A 3 mm aluminium side plate runs along a robot's upper arm. Between its ends it needs support from the arm's tube at three places, so that it doesn't rattle.

The tube is aluminium, 28.575 mm across. The plate's inner face is flat and lies 21 mm from the tube's axis. At each place one M3 screw comes through the plate, aimed at that axis. A second tube of the same size runs parallel, 38 mm away on the side opposite the plate. The supports can be slid on from the tube's end before the arm is closed. The tube is loaded in bending there and must not be drilled.

Loads are only the plate's own shaking. Three are needed a year, for use in sun and dust.

Because the tube can't be drilled, the support grips it: a ring glued on, with a pad that reaches to the plate. Three small, lightly loaded pieces a year suit filament printing. PETG stands the weather, and the shape prints flat without supports.

The bore is 28.9 mm, to slide along the tube. A 1 mm slit at one side lets the ring be squeezed shut while the glue sets, which takes up that play. The ring is 38 mm outside, so its wall is 4.6 mm, and it stays 4.7 mm clear of the second tube.

The pad is 14 mm wide and ends exactly 21 mm from the axis, flat against the plate. A 4 mm hole, 5.5 mm deep, takes a heat-set M3 insert, since a screw would soon strip threads in the print. About 1 mm of plastic remains between hole and tube.

At 13 mm high, the ring has enough glued length to stay square.

The model, in CadQuery:

```python
"""Tube band."""

import cadquery as cq

INSERT = {3: 5, 4: 8}  # heat-set inserts: length; the hole is d + 1
PLAY = 0.3  # on the diameter, where a print slides over another piece
LEAD_IN = 0.5
BLOCK_END = -125
LINK_TUBE_D = 28.575
LINK_TUBE_X = (-104, -66)
BAND_D = 38
BAND_HIGH = 13
BAND_PAD = 14
BAND_SEAM = 1

reach = LINK_TUBE_X[0] - BLOCK_END

band = cq.Workplane("XY").circle(BAND_D / 2).extrude(BAND_HIGH / 2, both=True)
pad = cq.Workplane("XY").box(reach, BAND_PAD, BAND_HIGH, centered=(False, True, True))
seam = cq.Workplane("XY").box(BAND_SEAM, BAND_D, BAND_HIGH, centered=(True, False, True))
tube = cq.Workplane("XY").circle((LINK_TUBE_D + PLAY) / 2).extrude(BAND_HIGH / 2, both=True)
bore = cq.Workplane("YZ", origin=(reach, 0, 0)).circle(4 / 2).extrude(-(INSERT[3] + LEAD_IN))

result = (
    band.union(pad)
    .cut(seam)  # it closes on the tube while the glue sets
    .cut(tube)
    .cut(bore)
)
```
